A cylinder standing rod-down in a sack gripper drives two jaws through four links, and this piece joins the rod to the links. Below a shoulder on the 20 mm rod, the end is threaded M16 × 1.5 for 32 mm. The links' lower pivots lie 38 mm to each side of the rod, one link at the front and one at the back. They turn on M10 shoulder screws with 16 mm of thread, and run beside jaw cranks whose outer faces are 50 mm apart. The rod pulls with 1.96 kN and pushes with 2.2 kN. Nothing may hang more than 36 mm below the rod's shoulder, where the sack lies. One per machine, 300 a year.

The pull enters at the middle and leaves at four pivots, so a simple beam is enough: a block of S235, 100 × 50 × 20 mm, sawn, milled and drilled. Its 50 mm width matches the cranks, so the links run straight.

It is clamped between two nuts. A 14.8 mm nut above, the full 20 mm block and an 8 mm nut below would need 42.8 mm of thread, and there are 32. A pocket 34 mm across and 12 mm deep in the underside leaves 8 mm to clamp, so 30.8 mm suffices. The lower nut is sunk too, and the flat underside ends 34.8 mm below the shoulder.

At the pocket the push bends the block with 1.1 kN × 38 mm = 42 N m, about 33 MPa. The M10 holes are tapped 20 mm deep from front and back, deeper than the screws' 16 mm thread.

CAD program (CadQuery, mm):

```python
"""Crosshead. The origin is the block's centre, on the rod's axis and 24.8 mm below the rod's shoulder; z points up."""

import cadquery as cq

CROSSHEAD, CROSSHEAD_PIN_X, CROSSHEAD_TAP_DEPTH = (100, 50, 20), 38, 20  # its underside is flush, and stays within 36 mm of the rod's shoulder
CROSSHEAD_HOLE, CROSSHEAD_POCKET_D, CROSSHEAD_POCKET_H = 16.5, 34, 12  # it is clamped on the rod between two nuts, the lower one in this pocket
LINK_SCREW = (10, 1.5)

crosshead = (
    cq.Workplane("XY")
    .box(*CROSSHEAD)
    .faces("<Z")
    .workplane(origin=(0, 0, 0))
    .cboreHole(CROSSHEAD_HOLE, CROSSHEAD_POCKET_D, CROSSHEAD_POCKET_H)
    .faces("<Y")
    .workplane(origin=(0, 0, 0))
    .rarray(2 * CROSSHEAD_PIN_X, 1, 2, 1)
    .cboreHole(LINK_SCREW[0] - LINK_SCREW[1], LINK_SCREW[0], CROSSHEAD_TAP_DEPTH)
    .faces(">Y")
    .workplane(origin=(0, 0, 0))
    .rarray(2 * CROSSHEAD_PIN_X, 1, 2, 1)
    .hole(LINK_SCREW[0], CROSSHEAD_TAP_DEPTH)
)

result = crosshead
```
